One pattern of this part serves all three quarter-turn locks of a kiosk, so 600 are needed a year. It sits on the lock plug's 8 mm square, which is 3.5 mm long, and is held by an M5 screw with a 15 mm washer. Distances are from the plug's axis. On the drawer, it must catch a steel angle whose edge is 33 mm away and whose flat begins at 36, and hold a 200 N pull. On the rear door, it goes behind a lip that begins 19 mm away and draws the door 0.6 mm into its foam seal as it turns; unlocked, it must clear that lip. On the head's cover, it turns up beneath a plate 43.5 mm away. It works indoors and slides on painted steel.

The plate above the cover limits the reach, so the tip is at 43 mm with 0.5 to spare. That still gives 7 mm of bearing on the drawer's angle. The width is 22 mm with round ends, so the unlocked cam stays 8 mm clear of the door's lip.

The weakest section is across the square hole, where 13.7 mm of metal is left. With the pull at the very tip, 200 × 38.9 / (13.7 × 4² / 6) gives 213 MPa in a 4 mm plate. The lead-in runs past the hole as well and lowers the section modulus from 36.5 to 33.8 mm³, which makes it 230 MPa. S235 would be close to yield, so I choose S355. At 4 mm the cam also stands 0.5 mm proud of the plug's square, so the screw clamps it firmly.

One long edge of the front face is ground to a lead-in, 1 mm deep at 20°, which draws the door in by its 0.6 mm. The hole is 8.3 mm square. The blank is laser cut, tumbled to take off sharp edges, and zinc plated, since paint would rub off.

CAD program (CadQuery, mm):

```python
"""Lock cam."""

from math import radians, tan
import cadquery as cq

SQUARE = 8
CAM_REACH, CAM_W, CAM_T, SQUARE_PLAY = 43, 22, 4, 0.3  # bears a 200 N pull on the locked drawer
CAM_BEVEL, CAM_LEAD = 1, 20  # lead-in, deep and degrees

square_hole = (
    cq.Workplane("XY")
    .rect(SQUARE + SQUARE_PLAY, SQUARE + SQUARE_PLAY)
    .extrude(-CAM_T)
    .edges("|Z")
    .fillet(1)
)

bevel = (
    cq.Workplane("YZ")
    .polyline([
        (CAM_W / 2, -CAM_BEVEL),
        (CAM_W / 2, 0),
        (CAM_W / 2 - CAM_BEVEL / tan(radians(CAM_LEAD)), 0),
    ])
    .close()
    .extrude(CAM_REACH, both=True)
)

result = (
    cq.Workplane("XY")
    .center((CAM_REACH - CAM_W / 2) / 2, 0)
    .slot2D(CAM_REACH + CAM_W / 2, CAM_W)
    .extrude(-CAM_T)
    .cut(square_hole)
    .cut(bevel)
)
```
